This wall parts the boat's fore and after halves. If either floods, the other must keep the boat afloat, so no water may pass. Datum: the hull's flat inside bottom, on the centreline. The formed hull's half breadth inside is 178 mm at the bottom's edge, 325 at 35 mm up, 378 at 147, 399 at 304 and 413 at 451; it scatters by about a millimetre. A strap that joins the two deck frames lies on the wall's top edge, 436 mm up. Cables pass on each side through a rubber grommet that needs a 44 mm hole, centred 300 mm off the centreline and 335 up. Two upright supports for a shelf, about 155 mm high, are bonded to the after face 110 mm off centre. The worst load is water up to the top on one side. Thirty a year.

Water standing 436 mm deep presses with 4.4 kPa at the foot. Taken as a strip spanning from bottom to top, a 6 mm wall bends with about 53 N m per metre of width, which is 9 MPa. Sealed plywood bears that easily, and the shelf's supports stiffen the wall further, so I stay at 6 mm.

It is routed from sheet in one outline. The sides are cut 1.5 mm short of the hull: the shell scatters, and a tight wall would either jam or push the topsides out. Gap-filling adhesive closes the joint. The top is straight and level, to be bonded to the strap.

The only openings are the two 44 mm grommet holes, placed high so that a little bilge water can't reach them. There is no drain at the foot, because a drain would join the two halves that must stay apart.

The model, in build123d:

```python
"""Mid bulkhead, drawn lying flat: x from the centreline, y up, with the hull's flat inside bottom at y = 1095, and z forward from the after face."""

import functools
import math
from build123d import *

BOND = 0.08  # between bonded faces that are pressed together
FILLET_GAP = 1.5  # from bulkheads, floors, frames and shelf to the hull's sides: filled with adhesive, it takes up the scatter of the formed shell
DECK_Z, DECK_T = 1550, 4
SHEER_Z = DECK_Z - DECK_T - BOND
FLOOR_Z, RUN_Y, RUN = 1095, 2130, 10  # inside of the flat bottom, where the run begins, and its rise
LINES = [((80, 112, 78, 16, -8, 65), (12, 3, 3, 3, 3, 3)),
         ((80, 112, 78, 16, -8, 65), (52, 16, 13, 13, 13, 6)),
         ((140, 154, 128, 76, 58, 112), (136, 52, 28, 25, 23, 10)),
         ((275, 280, 265, 245, 240, 250), (220, 132, 80, 64, 58, 22)),
         (500, (320, 240, 170, 145, 130, 48)),
         (790, (388, 330, 275, 240, 215, 95)),
         (1100, (405, 380, 350, 325, 295, 135)),
         (1500, (413, 400, 385, 372, 348, 165)),
         (1830, (413, 402, 390, 380, 358, 175)),
         (RUN_Y, (413, 402, 390, 380, 360, 180)),
         (2430, (413, 403, 392, 384, 365, 190)),
         (2750, (413, 403, 392, 384, 368, 210)),
         (3050, (413, 401, 390, 382, 368, 235)),
         ((3300, 3298, 3294, 3290, 3290, 3270), (412, 400, 388, 379, 366, 258)),
         ((3425, 3422, 3414, 3404, 3402, 3340), (412, 404, 394, 384, 368, 268)),
         ((3478, 3474, 3466, 3456, 3452, 3385), (411, 404, 394, 384, 368, 270)),
         ((3478, 3474, 3466, 3456, 3452, 3385), (360, 355, 350, 342, 330, 236))]
HEIGHTS = (1, 0.78, 0.45, 0.1, 0, 0)  # of the six lines whose half breadths end each row of LINES, from sheer to bottom, as shares of the depth
LAST = len(LINES) - 1
SEAM_Y = 1975
THIN_PLY = 6
PLY = 9
FRAME_Z = DECK_Z - DECK_T - PLY
BUTT_Z = FRAME_Z - THIN_PLY
MAST_Y = 1310
BOW_WALL_Y, AFT_WALL_Y = 480, 2720  # the bays ahead of the mid bulkhead, or those abaft it, float the boat alone
WALL_T = {BOW_WALL_Y: THIN_PLY, MAST_Y: PLY, SEAM_Y: THIN_PLY, AFT_WALL_Y: THIN_PLY}
DRAIN_D = 20
DRAIN_UP = 16
TRANSIT_D = 44
HIGH_TRANSIT = (300, 1430)
UP = (0, 0, 1)


def tan(a):
    return math.tan(math.radians(a))


def both(points):
    """Each point to port and to starboard."""
    return [(side * p[0], *p[1:]) for side in (1, -1) for p in points]


def floor_z(y):
    return FLOOR_Z + max(y - RUN_Y, 0) * tan(RUN)


@functools.cache
def net():
    """The lines as a control net, continued past stem and transom so that the sides run smoothly into them."""
    columns = []
    for stations, breadths in LINES:
        stations = stations if isinstance(stations, tuple) else (stations,) * len(HEIGHTS)
        columns.append([(x, y, floor_z(y) + h * (SHEER_Z - floor_z(y))) for x, y, h in zip(breadths, stations, HEIGHTS)])
    past = lambda column, end: [(2 * e[0] - x, y, z) for (x, y, z), e in zip(column, end)]
    return [past(columns[2], columns[0]), past(columns[1], columns[0]), *columns, past(columns[-2], columns[-1]), past(columns[-3], columns[-1])]


def inside(u, v):
    """A point of the port side: u from stem (0) to transom (LAST), v from sheer (0) to bottom (1)."""
    j = math.floor(u)
    t = u - j
    along = ((1 - t) ** 3 / 6, (3 * t ** 3 - 6 * t * t + 4) / 6, (-3 * t ** 3 + 3 * t * t + 3 * t + 1) / 6, t ** 3 / 6)
    down = [math.comb(5, k) * v ** k * (1 - v) ** (5 - k) for k in range(6)]
    terms = [(a * b, p) for a, column in zip(along, net()[j + 1:j + 5]) for b, p in zip(down, column)]
    return Vector(*(sum(w * p[i] for w, p in terms) for i in range(3)))


def slopes(u, v, step=0.001):
    """The way down the side, and the outward normal."""
    down = inside(u, v + step) - inside(u, v - step)
    return down, down.cross(inside(u + step, v) - inside(u - step, v)).normalized()


def skin(u, v, offset):
    """That point moved outward; at the sheer it stays level."""
    down, normal = slopes(u, v)
    point = inside(u, v) + normal * offset
    return point - down * (normal.Z * offset / down.Z) if v == 0 else point


def solve(function, low, high):
    """Where a rising function passes zero."""
    for _ in range(22):
        middle = (low + high) / 2
        low, high = (middle, high) if function(middle) < 0 else (low, middle)
    return middle


def station(y, v):
    return solve(lambda u: inside(u, v).Y - y, 0, LAST)


def frame_shape(y, thickness, top):
    """What stands on the bottom at y and reaches across the hull, up to the height top, as a sketch in x and z."""
    def point(v):
        ends = [skin(station(y + s * thickness / 2, v), v, -BOND) for s in (-1, 1)]
        return min(p.X for p in ends) - FILLET_GAP, max(p.Z for p in ends)

    first = solve(lambda v: top - point(v)[1], 0.001, 1)
    side = [(point(first)[0], top), *(point(first + (1 - first) * k / 40) for k in range(1, 41))]
    with BuildSketch() as sketch:
        with BuildLine():
            Spline(*side)
            Spline(*[(-x, z) for x, z in side])
            for x, z in (side[0], side[-1]):
                Line((x, z), (-x, z))
        make_face()
    return sketch.sketch


def drain_z(y):
    return floor_z(y + WALL_T[y] / 2) + DRAIN_UP


y = SEAM_Y
transits = both([HIGH_TRANSIT])
drained = False
top = BUTT_Z

with BuildPart() as wall:
    extrude(frame_shape(y, WALL_T[y], top), WALL_T[y], dir=UP)
    with Locations(*transits):
        Hole(TRANSIT_D / 2)
    if drained:
        with Locations((0, drain_z(y))):
            Hole(DRAIN_D / 2)

result = wall.part
```
